A toy robot needs a right hand that a child can turn and tug, that grips nothing, and that gives way when it hits furniture or a face. It hangs in the forearm's round opening, 23.7 mm across in a floor 1.5 mm thick, and must turn by 90° each way and stay there by friction. Taking the floor's underside as zero, a stiff plug, 21 mm across and 5 mm long with a 23 mm head, is pushed into the hand from above, its head resting 3.2 mm up. The forearm closes round the hand in two halves. Fingers may be pulled with 90 N. Production is 100,000 a year.

A soft hand solves the knocks and the friction together, so I mould it in red TPE.

The neck is 24 mm across, 0.3 mm over the opening. Above the floor it widens to a 26.6 mm flange, which carries the hand. The hollow inside is about 20.3 mm wide there, so the 21 mm plug spreads the neck against the forearm. It also keeps the flange from folding inwards and slipping out under a pull.

Below the floor, the palm is part of a 31.6 mm ball, hollow to save material and cooling time. A raised plate marks the back of the hand.

Four curled fingers, 6.2 mm thick with rounded tips, are solid. Grooves 0.4 mm deep mark their joints and leave about 5.3 mm, or 22 mm². A 90 N pull on one finger is then 4 MPa, which is high for a soft TPE and has to be tested. The mould opens from the palm to the back of the hand, which frees the curled fingers; the hollow needs one side core, drawn out through the neck.

CAD program (CadQuery, mm):

```python
"""Right hand, mirrored from the left one. The origin is the middle of the elbow, with z up; the underside of the forearm's floor is at z = -44."""

import cadquery as cq

LIMB_WALL = 1.5
WRIST_Z = -44
HAND_D, HAND_Z, HAND_NECK, HAND_FLANGE, FINGER_D = 31.6, -42.8, 24, 26.6, 6.2
HAND_TOP = WRIST_Z + 3.2
FINGERS = ((-11, ((-1, -51), (-4.6, -60), (-10.4, -66.6))), (-3.8, ((-0.6, -55.5), (-4.2, -65.4), (-11.2, -72.4))),
           (3.8, ((0, -55.5), (0.3, -66.4), (-4.2, -74.8))), (11, ((0, -51), (0.5, -63.6), (-3, -71))))  # y, and x, z of root, knuckle and tip


def ball(d, at=(0, 0, 0)):
    return cq.Workplane("YZ", origin=at).sphere(d / 2)


def turned(*profile, plane="XZ"):
    """A body of revolution about the plane's y axis (z by default), through (radius, height)."""
    return cq.Workplane(plane).polyline(profile).close().revolve(360, (0, 0, 0), (0, 1, 0))


def hand_hollow():
    profile = (
        cq.Sketch()
        .polygon([(0, -30), (10.4, -30), (10, -48), (6, -54.4), (0, -55.6), (0, -30)])
        .vertices("not(<X or >Y)")
        .fillet(6)
    )
    return cq.Workplane("XZ").placeSketch(profile).revolve(360, (0, 0, 0), (0, 1, 0))


def finger(y, joints):
    """Two bones and three knuckles; a groove round each bone parts the segments."""
    points, r = [cq.Vector(x, y, z) for x, z in joints], FINGER_D / 2
    bones = []
    for a, b, share in zip(points, points[1:], (0.62, 0.5)):
        along = b - a
        long = along.Length
        groove = share * long
        plane = cq.Plane(origin=a, xDir=(along.z, 0, -along.x), normal=(0, -1, 0))
        bones.append(turned((0, 0), (r, 0), (r - 0.05, groove - 0.55), (r - 0.45, groove), (r - 0.05, groove + 0.55),
                            (r - 0.15, long), (0, long), plane=plane))
    body = bones[0].union(bones[1])
    for p, grow in zip(points, (0.2, 0.3, 0.1)):
        body = body.union(ball(FINGER_D + grow, p.toTuple()))
    return body


def make_left_hand():
    under, over = WRIST_Z - 0.1, WRIST_Z + LIMB_WALL + 0.1
    below = turned((0, under + 0.6), (20, under - 0.4), (20, -80), (0, -80))
    hand = ball(HAND_D, (0, 0, HAND_Z)).intersect(below)

    # plate on the back of the hand
    plate = cq.Workplane("YZ", origin=(5, 0, -50)).rect(12, 8).extrude(15).edges("|X").fillet(2)
    hand = hand.union(ball(HAND_D + 1.2, (0, 0, HAND_Z)).intersect(plate))

    hand = hand.union(turned((0, under - 1), (HAND_NECK / 2, under - 1), (HAND_NECK / 2, over), (HAND_FLANGE / 2, over + 0.03),
                             (HAND_FLANGE / 2, HAND_TOP - 0.05), (0, HAND_TOP + 0.15)))
    for y, joints in FINGERS:
        hand = hand.union(finger(y, joints))
    return hand.cut(hand_hollow())


piece = make_left_hand()

result = piece.mirror("YZ")
```
